This is one half of a jet engine's exhaust elbow, split in the plane of the bend; the other half is its mirror image. The elbow swivels to aim the jet.

Datum: centre of the inlet end; z outboard along the swivel axis, outlet toward −y.
- Inlet: enters a socket of 72.6 mm bore, 4.5 mm deep. A 2 mm pin stands in the wall on the −y side, centred 2 mm from the end.
- Jet: leaves in the y–z plane, leaning 18° outboard of −y. Its line must cross the swivel axis, so that thrust does not turn the elbow.
- Engine: 205 N through a 57 mm bore. At least 165 N must act along +y, and the outlet, measured square to the jet, must exceed the engine's 2,552 mm².
- Nothing beyond z = 155 mm.
- Metal temperature 680 °C.
- 100 of this hand a year.

The bend has to be short: a 57.6 mm radius on a 72 mm tube, only 0.8 of the diameter. That is too tight for ordinary tube bending, and the bore also tapers. So each half is pressed from 1 mm stainless 304. Split in the plane of the bend, it lifts off its tool without undercuts.

A 9.5 mm straight inlet enters the socket. The tube then turns 72° while narrowing to 64 mm outside, and a straight spout of about 23 mm aims the jet. The mouth is cut parallel to the swivel axis, 62 mm from it.

With a 62 mm bore, the outlet square to the jet is 3,019 × cos 18° = 2,871 mm², and the force along +y is 205 × (57/62)² = 173 N. The farthest edge is at z = 103.5 mm.

Each half stops 0.07 mm short of the split plane, leaving a 0.14 mm weld root. Half of a 2.2 × 3.5 mm notch fits the pin.

The part in build123d (millimetres):

```python
"""Elbow half. Narrows through the bend; a straight spout then aims the jet, and ends in a mouth parallel to the swivel's axis."""

import math
from build123d import *

ELBOW_STRAIGHT, ELBOW_REACH, ELBOW_T = 9.5, 62, 1  # ELBOW_REACH: from the bend's start to the mouth, both along the swivel's axis and off it
JET_CANT = 18  # degrees outboard of -y, so that a front engine's jet, swung aft, passes outside the engine behind it
ELBOW_TURN = math.radians(90 - JET_CANT)
ELBOW_R = ELBOW_REACH * (1 - 1 / math.tan(ELBOW_TURN)) / math.tan(ELBOW_TURN / 2)
KEY_NOTCH = (2.2, 3.5)
ELBOW_IN, ELBOW_OUT = 72, 64
ROOT_GAP = 0.14  # between the elbow's halves, filled by the weld
X, Y, Z = Vector(1, 0, 0), Vector(0, 1, 0), Vector(0, 0, 1)
UPWARD = (Align.CENTER, Align.CENTER, Align.MIN)
ELBOW_MOUTH = Plane((0, -ELBOW_REACH, ELBOW_STRAIGHT + ELBOW_REACH), X, -Y)


def elbow_stations(count=7):
    """Planes across the bend, each with the tube's outer radius there."""
    turns = [k / (count - 1) for k in range(count)]
    return [(Plane((0, -ELBOW_R * (1 - math.cos(a)), ELBOW_STRAIGHT + ELBOW_R * math.sin(a)), X, (0, -math.sin(a), math.cos(a))),
             (ELBOW_IN + (ELBOW_OUT - ELBOW_IN) * f) / 2) for f in turns for a in [f * ELBOW_TURN]]


def half_ring(r):
    x, inner = ROOT_GAP / 2, r - ELBOW_T
    return Face(Wire([Edge.make_three_point_arc((x, -r), (r, 0), (x, r)), Edge.make_line((x, r), (x, inner)),
                      Edge.make_three_point_arc((x, inner), (inner, 0), (x, -inner)), Edge.make_line((x, -inner), (x, -r))]))


bend = [plane * half_ring(r) for plane, r in elbow_stations()]
with BuildPart() as half:
    loft(bend)
    loft([bend[-1], ELBOW_MOUTH * half_ring(ELBOW_OUT / 2)])
    extrude(half_ring(ELBOW_IN / 2), ELBOW_STRAIGHT, Z)
    with Locations((0, -ELBOW_IN / 2, 0)):  # notch for the pin in the socket's wall
        Box(KEY_NOTCH[0], 4 * ELBOW_T, KEY_NOTCH[1], align=UPWARD, mode=Mode.SUBTRACT)

result = half.part
```
